Dry housing for the motors and board of a pool robot, open at the top. Datum: floor at the machine's centre; x forward, y left, z up, in mm.

- IP68 at 4 m; each box is tested with 0.5 bar of air inside.
- Two gearmotors, 52 across with 48 mm square fronts and 88 long, axis x −30, z 124, faces at y ±124.3. Each gets a round steel flange from outside: spigot 43.7 with an O-ring for a 44 bore, and two 3.3 holes at 24.7 fore and aft that pass on 4 N m at stall.
- A pump motor, 63 across, hangs 78 down from the lid at the centre.
- Board, 170 × 76, under the motors; hole spacing 158 × 64.
- Lid: underside at z 160, on a 3 mm sealing cord. Six snap clips, 24 long, grip it and hook under the box's rim, 4.5 thick: at y ±33 on the long sides, and at x 10 on the ends.
- Feet: sockets at x −45 and 19, y ±114, z 46, for 8.3 mm posts and 4.2 screws.
- Filters stand at x 54 and −75; tub walls at y ±148, with ribs that reach in to y ±138 near x −53 and 50.
- Chlorinated water; 25,000 a year.

The air test is the hard case, because water outside presses the lid on and air inside lifts it: 0.05 N/mm² × 102 × 257 mm is 1,300 N. The squeezed cord, some 700 mm of it, pushes too: at 70 Shore about 2.4 N/mm, or 1,700 N. Sixteen screws share these 3,000 N at 190 N each. They stand at most 40 mm apart along the long sides, each over a rib, so the rim bows little there. At the ends two screws stand 80 mm apart, and the air test must show that the cord holds.

Glass-filled polypropylene is stiff and hardly swells in water. Walls are 3 mm, with rounded inside corners at the floor. The rim's groove is 2.3 mm deep, which squeezes the 3 mm cord by 23%.

A ring at each end gives the flange's O-ring a 44 mm bore, 7 mm long, with a lead-in. Two 3 mm pegs enter the flange. At stall they take 4 N m / 49.4 mm = 81 N each. Acting 1.3 mm up the peg, that bends its root with 81 × 1.3 / 2.65 mm³ = 40 MPa.

The board lies lengthwise on four bosses at z 67, under the motors. Each gearmotor rests on two ribs until its flange is on. One end screw sits above each port, in a lug that the port's slide can form.

The model, in FreeCAD:

```python
"""Motor box."""

import math
import FreeCAD as App
import Part
from FreeCAD import Vector

DRAFT = 0.6
CORNER_R, ROOT_R = 1.2, 0.7     # inside corners between two walls, and at the root of a rib
PILOT = {2.9: 2.3, 3.5: 2.8, 4.2: 3.3}
PULLEY_AT = (-30, 124)
BOX_FEET = (-45, 19)
BOX_FOOT_Y = 114
BOX_FOOT_Z = 46
BOX_FOOT_D = 8.3
BOX_X0, BOX_X1, BOX_HALF, BOX_Z0, BOX_Z1, BOX_WALL, BOX_FLANGE = -62.5, 38.5, 128, 56, 160, 3, 9.5
BOX_X = (BOX_X0 + BOX_X1) / 2
CORD = 3
GROOVE_R = 0.6
BOX_RIBS, BOX_SCREW_OUT, END_SCREW_X = (-95, -55, -15, 15, 55, 95), 6, 40     # a screw on each rib and two at each end keep the cord seal squeezed
BOX_SCREWS = [(x, y) for x in (BOX_X0 - BOX_SCREW_OUT, BOX_X1 + BOX_SCREW_OUT) for y in BOX_RIBS] + [(BOX_X + a * END_SCREW_X, b * (BOX_HALF + BOX_SCREW_OUT)) for a in (-1, 1) for b in (-1, 1)]
BOX_BOSS_D, BOX_PILOT_L, BOX_LUG_X, BOX_LUG_Z = 6, 12, BOX_X - END_SCREW_X, 146.5     # over a port the boss is a lug, which the port's slide can form
GEARMOTOR_Y = 124.3
GEARMOTOR_SQUARE = 48
PORT_D, PORT_L, PORT_PEG_R, PORT_PEG_D = 44, 7, 24.7, 3     # the opening for a motor flange, and the two pegs that take its torque
COLLAR_T = 2.5
BOARD_Z = 67
BOARD_HOLES = (79, 32)

X, Z = Vector(1, 0, 0), Vector(0, 0, 1)


def rounded(x0, x1, y0, y1, radius, z):
    """A closed wire round this rectangle at the height z, with corners of this radius."""
    if radius <= 0:
        return Part.makePolygon([Vector(x, y, z) for x, y in ((x0, y0), (x1, y0), (x1, y1), (x0, y1), (x0, y0))])
    centres = ((x1 - radius, y1 - radius), (x0 + radius, y1 - radius), (x0 + radius, y0 + radius), (x1 - radius, y0 + radius))
    arcs = [Part.ArcOfCircle(Part.Circle(Vector(x, y, z), Z, radius), k * math.pi / 2, (k + 1) * math.pi / 2) for k, (x, y) in enumerate(centres)]
    edges = []
    for arc, following in zip(arcs, arcs[1:] + arcs[:1]):
        edges += [arc.toShape(), Part.makeLine(arc.EndPoint, following.StartPoint)]
    return Part.Wire(edges)


def prism(plan, z, depth, draft):
    """A plan (x0, x1, y0, y1, radius) at the height z, drawn out by depth (downward, if negative); it narrows by the draft."""
    x0, x1, y0, y1, radius = plan
    by = abs(depth) * math.tan(math.radians(draft))
    return Part.makeLoft([rounded(*plan, z), rounded(x0 + by, x1 - by, y0 + by, y1 - by, radius - by, z + depth)], True, True)


def post(at, way, d, length, draft=0.0, seam=0):
    """A round boss, pin or core pin of diameter d at its root, going up (1) or down (-1); its seam is at this angle from x."""
    body = Part.makeCone(d / 2, d / 2 - length * math.tan(math.radians(draft)), length) if draft else Part.makeCylinder(d / 2, length)
    body.Placement = App.Placement(Vector(*at), App.Rotation(Z, seam) * App.Rotation(X, 0 if way > 0 else 180))
    return body


def rib(wall, out, y):
    """A plate on the outside of a long wall; it thins downward from the rim by the draft."""
    sections = []
    for z, reach in ((BOX_Z1 - 1, 5), (BOX_Z0 + 8, 1)):
        half = 1.7 - (BOX_Z1 - z) * math.tan(math.radians(DRAFT))
        x0, x1 = sorted((wall - 2 * out, wall + reach * out))
        sections.append(rounded(x0, x1, y - half, y + half, 0, z))
    return Part.makeLoft(sections, True, True)


def inside_corners(part, where):
    """The sharp inside edges of a part, if their middles pass this test."""
    normals, corners = {}, []
    for face in part.Faces:
        for edge in [e for e in face.Edges if not e.Degenerated]:
            middle = (edge.FirstParameter + edge.LastParameter) / 2
            p = edge.valueAt(middle)
            if where(p):
                normal = face.normalAt(*face.Surface.parameter(p))
                along = edge.tangentAt(middle) * (-1 if edge.Orientation == "Reversed" else 1)
                if normals.setdefault(tuple(p), normal).cross(normal).dot(along) > 0.5:
                    corners.append(edge)
    return corners


def left(shape):
    return shape.mirror(Vector(0, 0, 0), Vector(0, 1, 0))


def box_plan(by=0.0, radius=9):
    """The box's rim, larger by this much."""
    return BOX_X0 - by, BOX_X1 + by, -BOX_HALF - by, BOX_HALF + by, radius + by


def board_bosses():
    return [(BOX_X + a * BOARD_HOLES[1], b * BOARD_HOLES[0]) for a in (1, -1) for b in (1, -1)]


def box_pilots():
    return [post((*at, BOX_Z1), -1, PILOT[2.9], BOX_PILOT_L) for at in BOX_SCREWS]


def port_pegs():
    return [(-PORT_PEG_R, 0), (PORT_PEG_R, 0)]


def port(root):
    """The ring round the opening for a motor flange, from the height root over the motor's face, with its pegs."""
    ring = post((0, 0, PORT_L), -1, PORT_D + 6, PORT_L - root, -1)
    # the seams of the peg bosses lie inside the ring
    ring = ring.multiFuse([post((a, b, PORT_L), -1, PORT_PEG_D + 2.4, PORT_L - root, -1, 180 if a > 0 else 0) for a, b in port_pegs()]).removeSplitter()
    return ring.multiFuse([post((*at, PORT_L), 1, PORT_PEG_D, COLLAR_T - 0.2, 2) for at in port_pegs()])


def port_bore():
    """With a lead-in for the flange's O-ring."""
    r = PORT_D / 2
    return Part.makeCylinder(r, PORT_L - 1.5 + 0.4, Vector(0, 0, -0.4)).fuse(Part.makeCone(r, r + 0.6, 1.5, Vector(0, 0, PORT_L - 1.5)))


def make_motor_box():
    (x, z), half = PULLEY_AT, GEARMOTOR_SQUARE / 2
    faces = [axle(PULLEY_AT, way, GEARMOTOR_Y).toMatrix() for way in (1, -1)]
    end = [Part.makeBox(8, 2, 2 * half + 1, Vector(x + s * (half - 4) - 4, -GEARMOTOR_Y - 2, z - half - 2)) for s in (1, -1)]      # square seats for the gearmotor
    for s in (1, -1):       # it rests on two ribs until its flange is on
        middle = x + s * (half - 9)
        end.append(prism((middle - 1.4, middle + 1.4, -GEARMOTOR_Y - 1.5, 8 - GEARMOTOR_Y, 0), BOX_Z0 + BOX_WALL - 0.5, z - half - 0.2 - BOX_Z0 - BOX_WALL + 0.5, DRAFT))

    box = prism(box_plan(), BOX_Z1, BOX_Z0 - BOX_Z1, DRAFT).fuse(prism(box_plan(BOX_FLANGE, 3), BOX_Z1, -4.5, 1)).removeSplitter()
    box = box.makeFillet(CORNER_R + BOX_WALL, [e for e in box.Edges if abs(e.CenterOfMass.z - BOX_Z0) < 0.01])
    box = box.multiFuse([rib(wall, out, y) for wall, out in ((BOX_X0, -1), (BOX_X1, 1)) for y in BOX_RIBS])
    box = box.makeFillet(ROOT_R, inside_corners(box, lambda p: True))
    # the seams of the screw bosses lie inside the ribs
    box = box.multiFuse([post((a, b, BOX_Z1 - 4), -1, BOX_BOSS_D, 7, 1, 0 if a < BOX_X else 180) for a, b in BOX_SCREWS if a != BOX_LUG_X])
    box = box.cut(prism(box_plan(-BOX_WALL), BOX_Z1, BOX_Z0 + BOX_WALL - BOX_Z1, DRAFT))
    box = box.makeFillet(CORNER_R, inside_corners(box, lambda p: p.z < BOX_Z0 + BOX_WALL + 0.1))
    box = box.multiFuse([port(1.7).transformed(face) for face in faces] + end + [left(shape) for shape in end])
    box = box.makeFillet(ROOT_R, inside_corners(box, lambda p: BOX_HALF - 1.5 < abs(p.y) < BOX_HALF + 1 and abs(p.z - z) < PORT_D))      # roots of the ports
    lug_half = (BOX_Z1 - 2 - BOX_LUG_Z) / 2
    lug = prism((-BOX_BOSS_D / 2, BOX_BOSS_D / 2, -lug_half, lug_half, 2), 0, 1 + BOX_SCREW_OUT + BOX_BOSS_D / 2, DRAFT)
    box = box.multiFuse([lug.transformed(axle((BOX_LUG_X, BOX_LUG_Z + lug_half), way, BOX_HALF - 1).toMatrix()) for way in (1, -1)])
    # groove of the cord seal
    outer, inner = [Part.Face(rounded(*box_plan(by), BOX_Z1 - 0.77 * CORD)).extrude(Vector(0, 0, 0.77 * CORD)) for by in (2.7, -1.2)]
    box = box.cut(outer.cut(inner))
    box = box.makeFillet(GROOVE_R, inside_corners(box, lambda p: abs(p.z - BOX_Z1 + 0.77 * CORD) < 0.01))
    feet = [(a, b) for a in BOX_FEET for b in (-BOX_FOOT_Y, BOX_FOOT_Y)]
    posts = [post((*at, BOX_FOOT_Z), 1, BOX_FOOT_D, BOX_Z0 - BOX_FOOT_Z, -1) for at in feet]
    posts += [post((a, b, BOX_Z0 + BOX_WALL), 1, BOX_FOOT_D, 2, 1, 90 if b > 0 else -90) for a, b in feet]      # seams toward the gearmotor's ribs
    posts += [post((*at, BOX_Z0 + BOX_WALL), 1, 6.2, BOARD_Z - BOX_Z0 - BOX_WALL, 1) for at in board_bosses()]
    box = box.multiFuse(posts)
    box = box.makeFillet(ROOT_R, inside_corners(box, lambda p: abs(p.z - BOX_Z0) < 0.01))
    holes = [post((*at, BOX_FOOT_Z), 1, PILOT[4.2], 12) for at in feet] + [post((*at, BOARD_Z), -1, PILOT[2.9], 8.7) for at in board_bosses()] + box_pilots()
    return box.cut(holes + [port_bore().transformed(face) for face in faces])


def axle(at, way, y=0.0):
    """On the cross axis through at = (x, z), y from the middle, with z pointing out of the right (1) or left (-1) side."""
    return App.Placement(Vector(at[0], -way * y, at[1]), App.Rotation(X, way * 90))


result = make_motor_box()
Part.show(result)
```
